A housing is wanted for a pipe-mounted pressure gauge. It hangs on a brass socket. Datum: stem axis and the socket's flat seat, measuring forward to the dial, y up.

- The socket's 22 mm square passes out through the back; the housing must not turn on it.
- Two M3.5 screws enter the seat from behind at (±4.5, -15.3). Their heads, 7 mm wide and 2.6 mm high, may not stand proud of the back.
- The dial, 96 mm across, must not be touched.
- A 99.3 mm glass disc rests on the front rim at 28.2 mm.
- A bezel with a 100 mm bore slides over the outside. Thread-rolling M3 screws hold it from left and right, at 18.2 mm.
- Dusty rooms: no opening over 1 mm once assembled.
- It gets leaned on. 50,000 a year.

A round cup in these numbers suits deep drawing, and DC01 steel draws well. I use 0.8 mm sheet for stiffness against a hand, though that is still to be tested. It is phosphated and painted against rust.

Outside diameter is 99.5 mm, leaving 0.25 mm a side under the bezel. The dial has almost 1 mm round it. The rim ends 0.05 mm short of the glass, which leaves room for paint.

The back is embossed 3 mm inward where it meets the socket, so the 2.6 mm screw heads stay below the surface. The recess walls lean 40° from the stem's axis and have rounded edges, so the sheet does not tear.

Holes are pierced after drawing, so they stay true. The stem's is a 22.4 mm square, which keys the case with a 0.2 mm gap. The bezel screws get 2.6 mm pilots. They hold by only about one and a half threads, so they must be tightened gently.

CAD program (build123d, mm):

```python
"""Case.

The stem's axis is z, forward to the dial, and y is up. z = 0 is the back of the case, so the socket's seat,
from which the brief measures, lies at z = 3.8 (SEAT_Z): add 3.8 to the brief's distances.
"""

from math import radians, tan
from build123d import *

SHEET, BEZEL_T, DEPTH, PAINT_ROOM = 0.8, 0.5, 35.5, 0.05
CASE_D, CASE_CORNER = 99.5, 3
RECESS_W, RECESS_TOP, RECESS_BOTTOM, RECESS_ARC, RECESS_CORNER = 28, 15.5, -34, 45, 4
RECESS_DEPTH, RECESS_SLOPE, RECESS_BLEND = 3, 40, 2.5
STEM_HOLE = 22.4
BEZEL_D = 101
BEZEL_SCREW_Z = 22
BEZEL_PILOT = 2.6
WINDOW_T = 2
CUSHION_FITTED = 1
CASE_SCREW_HOLE = 3.9
CASE_SCREWS = [(side * 4.5, -15.3) for side in (-1, 1)]
SQUARE_CORNER = 0.8
UP = (Align.CENTER, Align.CENTER, Align.MIN)
SEAT_Z = RECESS_DEPTH + SHEET
WINDOW_Z = DEPTH - BEZEL_T - CUSHION_FITTED - WINDOW_T
CASE_H = WINDOW_Z - PAINT_ROOM


def end_edges(part):
    faces = part.faces().sort_by(Axis.Z)
    return [faces[0].outer_wire().edge(), faces[-1].outer_wire().edge()]


def case_form(inset, top):
    """The solid cup: its outside at inset 0, its inside at inset SHEET."""
    with BuildPart() as part:
        with Locations((0, 0, inset)):
            Cylinder(CASE_D / 2 - inset, top - inset, align=UP)
        fillet(end_edges(part)[0], CASE_CORNER - inset)
        wider = inset * tan(radians(45 - RECESS_SLOPE / 2))
        with BuildSketch(Plane.XY.offset(RECESS_DEPTH + inset)) as floor:
            with Locations((0, RECESS_TOP + wider)):
                Rectangle(RECESS_W + 2 * wider, CASE_D, align=(Align.CENTER, Align.MAX))
            with Locations((0, RECESS_BOTTOM + RECESS_ARC)):
                Circle(RECESS_ARC + wider, mode=Mode.INTERSECT)
            fillet(floor.vertices(), RECESS_CORNER + wider)
        extrude(amount=-RECESS_DEPTH, mode=Mode.SUBTRACT)
        walls = part.faces().filter_by(lambda face: abs(face.center().Z - inset - RECESS_DEPTH / 2) < 0.01)
        draft(walls, Plane.XY.offset(RECESS_DEPTH + inset), -RECESS_SLOPE)
        fillet(part.faces().sort_by(Axis.Z)[0].inner_wires()[0].edges(), RECESS_BLEND - inset)
        fillet(part.faces().filter_by(Plane.XY).sort_by(Axis.Z)[1].edges(), RECESS_BLEND - SHEET + inset)
    return part.part


with BuildPart() as part:
    add(case_form(0, CASE_H))
    add(case_form(SHEET, DEPTH), mode=Mode.SUBTRACT)
    with BuildSketch():
        RectangleRounded(STEM_HOLE, STEM_HOLE, SQUARE_CORNER)
        with Locations(CASE_SCREWS):
            Circle(CASE_SCREW_HOLE / 2)
    extrude(amount=SEAT_Z, mode=Mode.SUBTRACT)
    with Locations((0, 0, BEZEL_SCREW_Z)):
        Cylinder(BEZEL_PILOT / 2, BEZEL_D, rotation=(0, 90, 0), mode=Mode.SUBTRACT)

result = part.part
```
